Behind a gantry's long travelling beam runs a cable trough. Several of these parts carry it.

Datum: the beam's rear face, at mid-height.
- Beam: two M8 threads, 85 mm up and 70 mm apart along the beam.
- Trough: flat bottom 165 mm wide, 210 mm up, its middle 252.5 mm behind the face. It has two 6.6 mm holes, 35 mm either side of its middle, reached only from inside the trough.
- A turning shaft, 80 mm in diameter, runs along the beam 102.5 mm behind the face and 21 mm up. Keep well clear of it.
- Load: about 70 N of trough, chain and cables. Allow 500 N for a fitter who leans on it.
- 100 a year.

The trough sits both behind and above its threads, so the arm has to climb as it reaches out. One strip of 6 mm steel with two bends does it: a foot flat on the beam, a slope over the shaft, and a level end under the trough. The slope passes more than 100 mm above the shaft.

The leaning fitter sizes the section. At worst he leans on the trough's rear wall, 335 mm behind the face: 500 N × 335 mm, and 70 N × 252.5 mm for the trough's load, make 185 N m. The strip is 125 mm wide and 6 mm thick; at the screw row its holes leave 107 mm, which sees about 288 MPa. S235 would stay bent, so the strip must be S355MC, which holds that without a rib. Ordinary S355 is as strong, but at 6 mm it wants bends of 10 mm inside radius and could crack at 8.

The foot has two 9 mm holes for M8. The level end has M6 threads cut straight into the 6 mm plate, because nobody can hold a nut under a trough that is screwed from inside. It is laser-cut flat, folded with 8 mm inside radius, then drilled and tapped.

The model, in build123d:

```python
"""Trough arm. The origin lies in the middle of the beam's section, so the beam's rear face is at y = -150; x runs along the beam, and z is up."""

from build123d import *

Y = Vector(0, 1, 0)
Z = Vector(0, 0, 1)
BOTH = (-1, 1)
CLEAR = {4: 4.5, 5: 5.5, 6: 6.6, 8: 9, 10: 11, 12: 13.5, 16: 17.5, 24: 26}
BRIDGE_W = 300
Y_TROUGH_X = -402.5
Y_TROUGH_Z = 210
Y_TROUGH_W = 165
ARM_W = 125
ARM_T = 6
ARM_SCREW_Z = 85
ARM_SCREW = 35


def on(origin, z=Z, x=None):
    return Location(Plane(origin, x_dir=x, z_dir=z))


def outline(points, mode=Mode.ADD):
    turning = sum(a[0] * b[1] - a[1] * b[0] for a, b in zip(points, points[1:] + points[:1]))
    Polygon(*(points if turning > 0 else points[::-1]), align=None, mode=mode)


def drill(d, spots, face, depth):
    """Holes that go in at the spots; face is the way that the surface looks."""
    with Locations(*(on(spot, face) for spot in spots)):
        Cylinder(d / 2, depth, align=(Align.CENTER, Align.CENTER, Align.MAX), mode=Mode.SUBTRACT)


def folded(path, t, r):
    """The section of a bent sheet in the YZ plane: path is its mid-line, r the inside radius of the bends."""
    points = [Vector(p) for p in path]
    ways = [(b - a).normalized() for a, b in zip(points, points[1:])]
    turns = list(zip(ways[:1] + ways, ways + ways[-1:]))
    with BuildSketch(Plane.YZ) as section:
        faces = {side: [p + Z.cross(a + b) * (side * t / 2 / (1 + a.dot(b))) for p, (a, b) in zip(points, turns)] for side in BOTH}
        outline([(p.X, p.Y) for p in faces[-1] + faces[1][::-1]])
        for side in BOTH:
            for p, (a, b) in list(zip(faces[side], turns))[1:-1]:
                fillet(section.vertices().sort_by_distance(p)[0], r if a.cross(b).Z * side > 0 else r + t)
    return section.sketch


ARM_PATH = [(Y_TROUGH_X - Y_TROUGH_W / 2, Y_TROUGH_Z - ARM_T / 2), (Y_TROUGH_X + Y_TROUGH_W / 2 + 5, Y_TROUGH_Z - ARM_T / 2), (-(BRIDGE_W + ARM_T) / 2, 135), (-(BRIDGE_W + ARM_T) / 2, 60)]
ARM_R = 8
path = ARM_PATH

with BuildPart() as arm:
    extrude(folded(path, ARM_T, ARM_R), amount=ARM_W / 2, both=True)
    drill(CLEAR[8], [(i * ARM_SCREW, -BRIDGE_W / 2, ARM_SCREW_Z) for i in BOTH], Y, ARM_T)
    drill(6, [(0, Y_TROUGH_X + i * ARM_SCREW, Y_TROUGH_Z) for i in BOTH], Z, ARM_T)

result = arm.part
```
